- Removable lid of a 1U rack server, opened without tools by sliding back 10 mm and lifting.
- Datum: x from the middle, y back from the post face, z from the underside. Top no higher than z = 43; rear end y = 738.
- Chassis walls: outer faces x = ±215.95, with contact dimples 0.25 high at z = 36.
- Wall slots take shouldered studs (neck 4.5, riveting tail 3.0) at y = 135, 330, 530, z = 35.
- Fixed roof ahead: ends at y = 81, underside z = 42, with dimples 0.3 high at y = 77. The joint must overlap and touch.
- Latch housing centred at x = 3.5, y = 199: body 16.6 x 65.6, flange 18.8 x 81.8 x 1, to finish flush; rivets 37 before and behind its centre.
- Parts inside reach z = 42 at the rear wall.
- Warm air also leaves upward near y = 660. Radio-tight, indoor. 20,000 a year.

A 1.0 mm galvanised sheet puts the underside at z = 42, on the rear wall's contacts, and the top at the 43 mm limit. It is stamped face down, with skirts and tongues formed in the same die.

The skirts reach down to z = 29.5, which covers the wall slots. Their inner faces at x = ±216.2 just meet the 0.25 mm dimples. Three 3.1 mm holes a side take the studs.

At the front, three tongues, 170, 62 and 170 mm wide with 3 mm gaps, step down 1.3 mm: one sheet thickness plus the 0.3 mm dimples. They reach 7.8 mm under the roof, less than the 10 mm slide, so the lid lifts clear once it is back. The middle tongue is there to keep the joint radio-tight: with the outer two alone, the 68 mm between them would have no overlap, only a 0.2 mm slit, and nothing would touch from x = -55 to 55. It needs two more dimples on the roof, 0.3 high at x = ±15.5, y = 77, which are asked of the roof's designer; without them it would overlap but not touch. With them, the contacts in the middle are at most 40 mm apart.

The latch seat is pressed 1 mm down, so the housing's flange ends flush. A 17 x 66 window lets its body through. Air leaves by hexagonal holes, 4.3 across flats at a 6 mm pitch, which keeps 1.7 mm of metal between them.

The model, in FreeCAD:

```python
"""Cover."""

import FreeCAD as App
import Part
from FreeCAD import Vector
from math import cos, radians, sin, sqrt, tan

WIDTH = 434.4
HEIGHT = 43
DEPTH = 738
SKIN = 1.0
SKIRT_Z = 29.5
ROOF_END = 81
CEILING = HEIGHT - SKIN
RIVET_HOLE = 3.2
STUD_TAIL = 3.1
COVER_STUDS = [(y, 35) for y in (135, 330, 530)]
COVER_VENTS = [((36, 665), 21, 15), ((158, 657), 12, 17), ((-86, 500), 6, 7), ((-129, 483), 5, 3)]
# Left edge and width of each tongue; the cover's front goes under the roof and touches its dimples
TONGUES, TONGUE_DIMPLE = [(-204, 170), (-31, 62), (34, 170)], (2, 0.3)
COVER_RIB, COVER_RIB_AT = (155, 3, 0.8), (-108, 458)
LATCH_AT, LATCH_SEAT, LATCH_WINDOW, LATCH_RIVETS = (3.5, 199), (19, 82, 1), (17, 66), (-37, 37)


def pad(place, z, size, depth, r):
    """A rounded rectangle, extruded downward from z."""
    corner = Vector(place[0] - size[0] / 2, place[1] - size[1] / 2, z - depth)
    block = Part.makeBox(size[0], size[1], depth, corner)
    return block.makeFillet(r, [e for e in block.Edges if e.BoundBox.ZLength > depth / 2])


def honeycomb(fields, flats, pitch):
    """Fields (middle, holes in a row, rows) of staggered hexagonal vents."""
    r = flats / cos(radians(30)) / 2
    corners = [Vector(r * sin(radians(60 * i)), r * cos(radians(60 * i)), HEIGHT) for i in range(6)]
    vent = Part.Face(Part.makePolygon(corners + corners[:1])).extrude(Vector(0, 0, -2 * SKIN))
    places = []
    for (u, v), count, rows in fields:
        for j in range(rows):
            y = v + (j - (rows - 1) / 2) * pitch * sqrt(3) / 2
            places += [(u + (i - (count - 1 - j % 2) / 2) * pitch, y) for i in range(count - j % 2)]
    return Part.makeCompound([vent.translated(Vector(x, y, 0)) for x, y in places])


def emboss(body, place, form):
    """A flat bottom of form[:-1], form[-1] deep, with walls at 45 degrees."""
    length, width, h = form
    root = (length + 2 * h, width + 2 * h)
    die = pad(place, HEIGHT + SKIN, root, SKIN + h, h + 1)
    die = die.makeChamfer(h, [e for e in die.Edges if e.BoundBox.ZMax < HEIGHT])
    body = body.fuse(die.translated(Vector(0, 0, -SKIN)))
    return body.cut(die).removeSplitter()


def rounded_block(width, top, r):
    """A block from the skirt's lower edge to top, with its long upper edges rounded."""
    block = Part.makeBox(width, DEPTH - start, top - SKIRT_Z, Vector(-width / 2, start, SKIRT_Z))
    edges = [e for e in block.Edges if e.BoundBox.YLength > 1 and e.BoundBox.ZMin > SKIRT_Z + 1]
    return block.makeFillet(r, edges)


start = ROOF_END + 0.2

# Sheet with a skirt on both sides, bent at a radius of one thickness
inside = rounded_block(WIDTH - 2 * SKIN, CEILING, SKIN)
cover = rounded_block(WIDTH, HEIGHT, 2 * SKIN).cut(inside)

# Tongues, stepped down at 25 degrees
step = SKIN + TONGUE_DIMPLE[1]
bend_y = start + 1 + step / tan(radians(25))
shift = SKIN / 2 * tan(radians(25 / 2))
upper = [(start + 8, HEIGHT), (bend_y - shift, HEIGHT), (start + 1 - shift, HEIGHT - step), (start - 8, HEIGHT - step)]
lower = [(start - 8, CEILING - step), (start + 1 + shift, CEILING - step), (bend_y + shift, CEILING), (start + 8, CEILING)]
for x, width in TONGUES:
    outline = [Vector(x, y, z) for y, z in upper + lower + upper[:1]]
    tongue = Part.Face(Part.makePolygon(outline)).extrude(Vector(width, 0, 0))
    for corner, r in [(upper[1], 2 * SKIN), (upper[2], SKIN), (lower[1], 2 * SKIN), (lower[2], SKIN)]:
        middle = Vector(x + width / 2, *corner)
        bend = min(tongue.Edges, key=lambda e: e.CenterOfMass.distanceToPoint(middle))
        tongue = tongue.makeFillet(r, [bend])
    slot = Part.makeBox(width + 3, 5, SKIN, Vector(x - 1.5, start, CEILING))
    cover = cover.cut(slot).fuse(tongue).removeSplitter()

# Stud holes through both skirts
for y, z in COVER_STUDS:
    cover = cover.cut(Part.makeCylinder(STUD_TAIL / 2, WIDTH + 2, Vector(-WIDTH / 2 - 1, y, z), Vector(1, 0, 0)))

# Latch seat and rib
cover = emboss(cover, LATCH_AT, LATCH_SEAT)
cover = emboss(cover, COVER_RIB_AT, COVER_RIB)

# Latch window and rivet holes
cover = cover.cut(pad(LATCH_AT, HEIGHT, LATCH_WINDOW, 3, 1))
for y in LATCH_RIVETS:
    cover = cover.cut(Part.makeCylinder(RIVET_HOLE / 2, 3, Vector(LATCH_AT[0], LATCH_AT[1] + y, HEIGHT - 3)))

# Vents
cover = cover.cut(honeycomb(COVER_VENTS, 4.3, 6))

result = cover
Part.show(result)
```
